A bell crank in a mower's lift needs a hub that carries it on a fixed 20 mm pivot pin. Measure along the pin, outboard from the crank plate's inboard face.

1. The crank is an 8 mm steel plate, from 0 to 8 mm, with a 31.3 mm hole. The hub must stay fixed to it and square.
2. The pin runs in two bronze bushes, 23 mm outside and 15 mm long, pressed into the hub.
3. A frame rail stands at 34 mm and a retaining washer at -0.5 mm. The hub must turn freely between them.
4. With the lift stalled, a tie bar pushes with 1,500 N forward and 405 N down at 14 mm, and the deck pulls down with 850 N at -6 mm.
5. It swings 88 degrees, slowly, in mud and wet grass.
6. 1,200 a year.

The deck pulls outside the hub, at -6 mm, so the crank tries to tilt on its pin. I make the hub as long as the room allows, 33.5 mm, with a bush at each end. That leaves 0.5 mm to the rail. The inboard bush takes the most: (850 × 32 + 405 × 12) / 18.5 = 1,733 N down and 1,500 × 12 / 18.5 = 973 N forward, together 1,987 N, or 1,987 / (20 × 15) = 6.6 MPa.

The hub is turned from S235 bar, which welds well to the plate. A 31 mm spigot, 8 mm long, fills the plate's hole and ends flush with its inboard face. The step up to 36 mm sets the plate square and gives the weld a shoulder.

The bore is 23 mm, which leaves a wall of 4 mm in the spigot and 6.5 mm behind it. It is reamed after welding, since the heat draws it out of round. A 0.5 mm chamfer leads the spigot into the plate.

The part in CadQuery (millimetres):

```python
"""Crank hub."""

import cadquery as cq

LINK_T = 8
CRANK_HUB_D = 36
CRANK_SPIGOT_D = 31
CRANK_BORE = 23
CRANK_HUB_L = 33.5

result = (
    cq.Workplane("XY")
    .circle(CRANK_SPIGOT_D / 2)
    .extrude(LINK_T)
    .faces("<Z")
    .chamfer(0.5)
    .faces(">Z")
    .workplane()
    .circle(CRANK_HUB_D / 2)
    .extrude(CRANK_HUB_L - LINK_T)
    .faces(">Z")
    .workplane()
    .hole(CRANK_BORE)
)
```
